A robot's upper arm is a fork. One side is screwed to the reducers; this part closes the other side and carries the second bearing of each joint. Origin: shoulder axis at the fork's mid-plane, y negative toward this part, z toward the elbow axis at 215. Millimetres.

- Main half: its web ends at y −43, with M5 threads at (37, 96), (37, 141), (−33, 93), (−33, 133).
- Shoulder bearing 90 × 106 × 8 and elbow bearing 60 × 78 × 10. Both start at y −43.5, and their inner rings are already fixed. The reducers set both axes.
- A 60 square motor passes through the first bearing, cables through the second.
- Cover at y −60: M3 at x ±46, z 47 and 196.
- Cable holder at y −60: M3 at (±47, 221). Its Ø72.6 pilot sits in this part on the elbow axis, from y −58 to −55.5.
- Cable guide at y −58: M3 at (48.5, 34), (−45, 63), (−42, 169), (47, 156).
- Cable clips, M4: (33, 74) at y −58.5; (3.5, 152) at y −51.
- Leads of a motor at (8, 110) come out here.
- Radial load up to 950 N a bearing. Yearly: 400.

The axes are already set by the reducers, so a cheek with dowels would force its bearings against them. This one has none. Its M5 holes are 5.5 wide; it settles on the two bearings and is then screwed tight.

That works only if the bearing seats are 215 apart, so both are bored in one holding. Each has 0.03 of play and 1 mm of depth behind the ring for a wave spring, which lets the outer ring float along the axis.

The form is a shallow tray, sand cast in A356 without a core and open to the outside. Round the shoulder bearing it is filled out to y −57, which leaves 4.5 behind the seat. A boss does the same at the elbow, with 3.5.

The windows, Ø101 and Ø73, pass the motor and the cables. The second also centres the cable holder, with 0.4 of play. A third opening lets the other motor's leads out. Bosses and lugs bring each guide, clip and cover screw to its own level, so the tray's floor can stay as cast.

CAD program (CadQuery, mm):

```python
"""Support cheek."""

import math
import cadquery as cq

UPPER_ARM = 215
DRAFT = 1.2
WALL = 5
STOCK = 2
LEAD = 0.5  # lead-in of bores and spigots
PITCH = {3: 0.5, 4: 0.7}
CLEAR = {5: 5.5}

BELT_PITCH = 3
J3_BELT = (40, 330, 6)  # HTD 3M stage with two equal pulleys: teeth, length, width
J3_CENTRES = (J3_BELT[1] - J3_BELT[0] * BELT_PITCH) / 2
J2_BEARING = (90, 106, 8)
J3_BEARING = (60, 78, 10)
FLOAT = 1
RING_PLAY = 0.03
LOW_END, TOP_END, WAIST = 62, 58, 760  # radii of the ends and of the hollow back
CHEEK_IN, CHEEK_FLOOR, CHEEK_OUT = 43, 49, 60
WEB_SCREWS = [(37, 96), (37, 141), (-33, 93), (-33, 133)]
WEB_SEAT = -51
ARM_SCREWS = [(x, z) for x in (-46, 46) for z in (47, 196)]
J3_TILT = 4.5
J3_MOTOR = (J3_CENTRES * math.sin(math.radians(J3_TILT)), UPPER_ARM - J3_CENTRES * math.cos(math.radians(J3_TILT)))
LOOP_CLIP = (33, 74)
LOOP_CLIP_SEAT = -58.5
ARM_CLIP = (3.5, 152)
CLIP_SEAT = -51
GUIDE_SEAT = -58
GUIDE_SCREWS = [(48.5, 34), (-45, 63), (-42, 169), (47, 156)]
J3_POST_SCREWS = [(x, UPPER_ARM + 6) for x in (-47, 47)]
BEARING_SEAT = -CHEEK_IN - 0.5  # both support bearings start here
J3_AT = (0, UPPER_ARM)


def tan(degrees):
    return math.tan(math.radians(degrees))


def oblong(u0, u1, v0, v1, radius=0):
    sketch = cq.Sketch().push([((u0 + u1) / 2, (v0 + v1) / 2)]).rect(abs(u1 - u0), abs(v1 - v0)).reset()
    return sketch.vertices().fillet(radius).reset() if radius else sketch


def arm_outline(inset=0):
    """Two round ends, a straight front and a hollow back."""
    low, top, back = LOW_END - inset, TOP_END - inset, WAIST + inset
    height = ((low + back) ** 2 - (top + back) ** 2 + UPPER_ARM ** 2) / (2 * UPPER_ARM)
    centre, j3 = cq.Vector(-math.sqrt((low + back) ** 2 - height ** 2), height), cq.Vector(*J3_AT)
    lean = math.asin((low - top) / UPPER_ARM)
    front = cq.Vector(math.cos(lean), math.sin(lean))
    below, above = centre.normalized() * low, j3 + (centre - j3).normalized() * top
    return (
        cq.Sketch()
        .segment(front * low, j3 + front * top)
        .arc(j3 + front * top, j3 + cq.Vector(0, top), above)
        .arc(above, centre + cq.Vector(back, 0), below)
        .arc(below, cq.Vector(0, -low), front * low)
        .assemble()
        .reset()
    )


def slab(sketch, y0, y1, draft=DRAFT):
    """A side outline (x, z), drawn from y0 to y1 and narrowing by the draft."""
    solid = cq.Workplane("XZ", origin=(0, y0, 0)).placeSketch(sketch).extrude(abs(y1 - y0), taper=draft)
    return solid if y1 < y0 else solid.mirror("XZ", (0, y0, 0))


def boss(start, end, d, spot=(0, 0), draft=3):
    """A round boss, from one level down to another."""
    long = start - end
    return cq.Solid.makeCone(d / 2, d / 2 - long * tan(draft), long, cq.Vector(spot[0], start, spot[1]), cq.Vector(0, -1, 0))


def wall_lug(y, z, half):
    """From the nearer side wall to a screw."""
    return oblong(*sorted((y - math.copysign(half, y), y + math.copysign(30, y))), z - half, z + half, half - 0.5)


def bore(d, spots, start, end):
    """Round cutters from one level down to another."""
    return cq.Workplane("XZ", origin=(0, start, 0)).pushPoints(spots).circle(d / 2).extrude(start - end)


def turned(profile):
    """A half section (radius, level), turned about the y axis."""
    return cq.Workplane("XY").polyline(profile).close().revolve(360, (0, 0, 0), (0, 1, 0))


def tap(d, level, depth=8):
    """A blind thread at its nominal size, with its drilled end."""
    drill, thread = d - PITCH[d], level + depth
    drilled = thread + 3 * PITCH[d]
    return turned([
        (0, level - 4), (d / 2, level - 4), (d / 2, thread), (drill / 2, thread),
        (drill / 2, drilled), (0, drilled + drill / 2 * tan(20)),
    ])


top, inner, floor = -CHEEK_OUT - STOCK, STOCK - CHEEK_IN, 1 - CHEEK_FLOOR
mx, mz = J3_MOTOR

# A tray, open to the outside, with the bosses for its cover's screws
hollow = slab(arm_outline(WALL), top - 1, -CHEEK_FLOOR, 3).faces(">Y").edges().fillet(3)
body = slab(arm_outline(), inner, top).cut(hollow)
for x, z in ARM_SCREWS:
    reach = 11 if z > UPPER_ARM / 2 else 6
    sides = sorted((x - math.copysign(reach, x), x + (12 if x > 0 else -9)))
    body = body.union(slab(oblong(*sides, z - 6, z + 6, 4), floor, top, 3))

# Bearing housings
low_floor = slab(arm_outline(2), floor, 3 - CHEEK_OUT, 3).intersect(
    slab(oblong(-2 * LOW_END, 2 * LOW_END, -2 * LOW_END, ARM_SCREWS[0][1]), floor, 3 - CHEEK_OUT, 3)
)
body = body.union(low_floor)
body = body.union(boss(floor, 3 - CHEEK_OUT, 2 * LOW_END - 5))
body = body.union(boss(floor, 2 - CHEEK_OUT, J3_BEARING[1] + 12, J3_AT, 5))

# Screw bosses and lugs
for spot in WEB_SCREWS:
    body = body.union(boss(floor, WEB_SEAT - STOCK, 14, spot, 5))
for spot, level in ((ARM_CLIP, CLIP_SEAT), (LOOP_CLIP, LOOP_CLIP_SEAT)):
    body = body.union(boss(floor, level - STOCK, 10, spot))
inside = slab(arm_outline(2.5), floor, top, 3)
for x, z in GUIDE_SCREWS:
    body = body.union(slab(wall_lug(x, z, 5.5), floor, GUIDE_SEAT + 1.5, 3).intersect(inside))
    body = body.union(boss(floor, GUIDE_SEAT - STOCK, 10, (x, z)))
for x, z in J3_POST_SCREWS:
    body = body.union(slab(wall_lug(x - math.copysign(4, x), z, 5.5), floor, top, 3).intersect(inside))

body = body.cut(slab(oblong(mx - 26, mx + 16, mz - 16, mz + 31, 8), -CHEEK_FLOOR - 1, inner, 3))  # way for the J3 motor's leads

# Rim and inner face
body = body.intersect(cq.Workplane("XZ", origin=(0, -CHEEK_IN, 0)).rect(800, 800).extrude(CHEEK_OUT - CHEEK_IN))

# the cheek has no dowels: it finds its place on the two bearings, and is then screwed tight
for d, spots, level in (
    (11, GUIDE_SCREWS, GUIDE_SEAT),
    (11, [LOOP_CLIP], LOOP_CLIP_SEAT),
    (11, [ARM_CLIP], CLIP_SEAT),
    (16, WEB_SCREWS, WEB_SEAT),
):
    body = body.cut(bore(d, spots, level, top))

for d, spots, level in (
    (3, ARM_SCREWS, -CHEEK_OUT),  # cover
    (3, J3_POST_SCREWS, -CHEEK_OUT),  # cable post
    (3, GUIDE_SCREWS, GUIDE_SEAT),
    (4, [LOOP_CLIP], LOOP_CLIP_SEAT),
):
    for x, z in spots:
        body = body.cut(tap(d, level).translate((x, 0, z)))

body = body.cut(bore(4, [ARM_CLIP], inner, CLIP_SEAT - 4))
body = body.cut(bore(CLEAR[5], WEB_SCREWS, inner, WEB_SEAT - 4))

# Bearing seats with their windows
for (_, outer, width), (x, z) in ((J2_BEARING, (0, 0)), (J3_BEARING, J3_AT)):
    window, r = (outer - 5) / 2, (outer + RING_PLAY) / 2
    shoulder = BEARING_SEAT - width - FLOAT
    seat = turned([
        (0, -CHEEK_OUT - 1), (window, -CHEEK_OUT - 1), (window, shoulder), (r, shoulder),
        (r, -CHEEK_IN - LEAD), (r + 2 * LEAD, -CHEEK_IN + LEAD), (0, -CHEEK_IN + LEAD),
    ])
    body = body.cut(seat.translate((x, 0, z)))

result = body
```
